The body of a cargo drone is two flat plates, each 3.42 mm thick, which must be held 60 mm apart between their inner faces at twelve places. At each place a 5.5 mm hole runs in line through both plates for M5 button-head screws, 9.5 mm across the head. The screws reach 8.6 mm past the inner faces; at the four places that also carry the cargo hook, the lower screw reaches 12.1 mm, and the hook pulls down with up to 340 N a place. One design should serve all twelve, 1,200 a year, under a cover outdoors.

The length between the faces is the one size that matters, so this is a piece of drawn 6061 bar, faced to 60 mm on the lathe and tapped M5 at both ends.

The thread is 14 mm deep. That leaves about 2 mm beyond the longest screw, so either end can go down and nobody has to sort two kinds. The tapping drill runs 2.4 mm further, and 27 mm of solid bar remains between the holes.

An outside of 11 mm leaves 3 mm of wall round the thread. The hook's 340 N on that 75 mm² ring is 4.5 MPa, so strength doesn't decide the diameter. The seat on the plate does: after a 0.5 mm chamfer the end face is 10 mm across, about the same as the screw head on the other side, so the plate is clamped squarely between them.

CAD program (FreeCAD, mm):

```python
"""Frame spacer."""

import FreeCAD as App
import Part
from FreeCAD import Vector

TAP_DRILL = {3: 2.5, 4: 3.3, 5: 4.2, 6: 5, 8: 6.8, 10: 8.5}
PITCH = {3: 0.5, 4: 0.7, 5: 0.8, 6: 1, 8: 1.25, 10: 1.5}
LEAD_IN = 0.5  # chamfer on the outer edge of each end
DECK = 30  # half the room between the plates
SPACER_D, SPACER_TAP = 11, 14


def tapped(size, deep):
    """The room of a blind tapped hole under z = 0: the thread, and three pitches of drilled hole."""
    drilled = deep + 3 * PITCH[size]
    thread = Part.makeCylinder(size / 2, deep, Vector(0, 0, -deep))
    drill = Part.makeCylinder(TAP_DRILL[size] / 2, drilled, Vector(0, 0, -drilled))
    return thread.fuse(drill).removeSplitter()


spacer = Part.makeCylinder(SPACER_D / 2, 2 * DECK, Vector(0, 0, -DECK))
spacer = spacer.makeChamfer(LEAD_IN, [e for e in spacer.Edges if isinstance(e.Curve, Part.Circle)])

top_hole = tapped(5, SPACER_TAP).translated(Vector(0, 0, DECK))
bottom_hole = top_hole.rotated(Vector(0, 0, 0), Vector(1, 0, 0), 180)

result = spacer.cut(top_hole).cut(bottom_hole)
Part.show(result)
```
